- Closes the optical port of a 10.3 Gb/s module to radiation and passes spring force to the ferrule in front of it.
- Datum: port axis (y, z) and the rear face of the ferrule's pin keeper.
- Keeper: 7 wide, 3 high, centred on the axis. The room round it is free for 2.8 forward of its rear face.
- Two coil springs behind, 2.4 diameter at y ±4, z 0, push forward with 11 N each. Fixed stops stand 0.5 behind the keeper, from |y| 2 outward; 0.2 of travel must remain.
- Two fibre ribbons, 1.1 × 0.3 at y ±1, are already in place when this part is fitted from above.
- Housing channel: |y| up to 6.2 at the floor and 6.4 near the top, floor at z −3.0, ceiling at z 3.9.
- 50,000 a year, 0 to 70 °C.

The keeper and the stops leave 0.5 mm, of which 0.2 mm is travel, so the plate is 0.3 mm thick. It is blanked from stainless steel 304 in one stroke and needs no bend.

It measures 12.2 × 6.8 mm, which fills the channel with 0.1 mm to spare at the top and 0.1 to 0.3 mm at each side. A slot open at the bottom lets it drop over the ribbons. At 3.8 mm the slot clears their 3.1 mm spread, is small against the 29 mm wavelength, and leaves whole metal under both springs.

The gap round the edge is not small. It runs up one side, across the top and down the other, 6.8 + 12.2 + 6.8 = 25.8 mm, and a gap leaks by its length, however narrow it is. Half the wavelength is only 14.5 mm, so a bare plate would not close the port. A frame of conductive foam on the front face therefore fills the gap. It is 1.5 mm thick, of the 2.8 mm that are free there, and 0.5 mm proud of the top and side edges. The ceiling squeezes it by 0.4 mm, which also holds the plate down on the floor, and the side walls by 0.2 to 0.4 mm. A cut-out 7.4 mm wide from the bottom up to z 1.7 passes the keeper with 0.2 mm to spare at each side and above. The frame is die-cut and stuck to the plate with conductive adhesive before the plate is fitted.

Each spring pushes 0.5 mm outside the keeper's edge. Counting only the keeper's 3 mm height, the bending stress is 11 × 0.5 / (3 × 0.3² / 6) = 122 MPa, below the steel's yield of about 205 MPa. The steel's corners are rounded to 0.5 mm.

CAD program (FreeCAD, mm):

```python
"""Shield plate with its foam frame.

Origin: the port axis at the keeper's rear face. +X points down (the brief's -z),
+Y is the brief's y, and the plate's thickness runs along +Z, away from the keeper.
The foam lies on the -Z side, round the keeper.
"""

import FreeCAD as App
import Part
from FreeCAD import Vector

HEIGHT = 8.5
SINK_Z = 2.9  # underside of the housing; this, LABEL_Z, FLOOR, CEILING and PORT_Z are heights from the housing's own zero
LABEL_Z = SINK_Z + HEIGHT
PLAY = 0.1
WALL = 0.8
FLOOR = SINK_Z + WALL
CEILING = LABEL_Z - WALL
PORT_Z = 6.7
SLOT_Z = 0.5
SHIELD_T = 0.3
SHIELD_Y = 6.1
SHIELD_SLOT = 3.8
SHIELD_R = 0.5
FOAM_T = 1.5
FOAM_PROUD = 0.5  # beyond the plate's top and side edges, squeezed by the housing
FOAM_SLOT, FOAM_SLOT_Z = 7.4, 1.7  # passes the keeper, 7 wide and 1.5 above the axis
SHIELD_UP, SHIELD_DOWN = CEILING - PLAY - PORT_Z, PORT_Z - FLOOR

x0 = -SHIELD_UP
x1 = SHIELD_DOWN
half = SHIELD_Y
r = SHIELD_R
slot_x = -SLOT_Z
slot_w = SHIELD_SLOT
thickness = SHIELD_T

outline = Part.makePolygon(
    [
        Vector(x0, -half, 0),
        Vector(x1, -half, 0),
        Vector(x1, -slot_w / 2, 0),
        Vector(slot_x, -slot_w / 2, 0),
        Vector(slot_x, slot_w / 2, 0),
        Vector(x1, slot_w / 2, 0),
        Vector(x1, half, 0),
        Vector(x0, half, 0),
        Vector(x0, -half, 0),
    ]
)
plate = Part.Face(outline).extrude(Vector(0, 0, thickness))
upright = [e for e in plate.Edges if e.BoundBox.ZLength > thickness / 2]
plate = plate.makeFillet(r, upright)

# conductive foam, stuck to the front face: closes the gap at the sides and top
outline = Part.makePolygon(
    [
        Vector(x0 - FOAM_PROUD, -half - FOAM_PROUD, 0),
        Vector(x1, -half - FOAM_PROUD, 0),
        Vector(x1, -FOAM_SLOT / 2, 0),
        Vector(-FOAM_SLOT_Z, -FOAM_SLOT / 2, 0),
        Vector(-FOAM_SLOT_Z, FOAM_SLOT / 2, 0),
        Vector(x1, FOAM_SLOT / 2, 0),
        Vector(x1, half + FOAM_PROUD, 0),
        Vector(x0 - FOAM_PROUD, half + FOAM_PROUD, 0),
        Vector(x0 - FOAM_PROUD, -half - FOAM_PROUD, 0),
    ]
)
foam = Part.Face(outline).extrude(Vector(0, 0, -FOAM_T))

# one piece, as the foam is stuck on before the plate is fitted
result = plate.fuse(foam).removeSplitter()
Part.show(result)
```
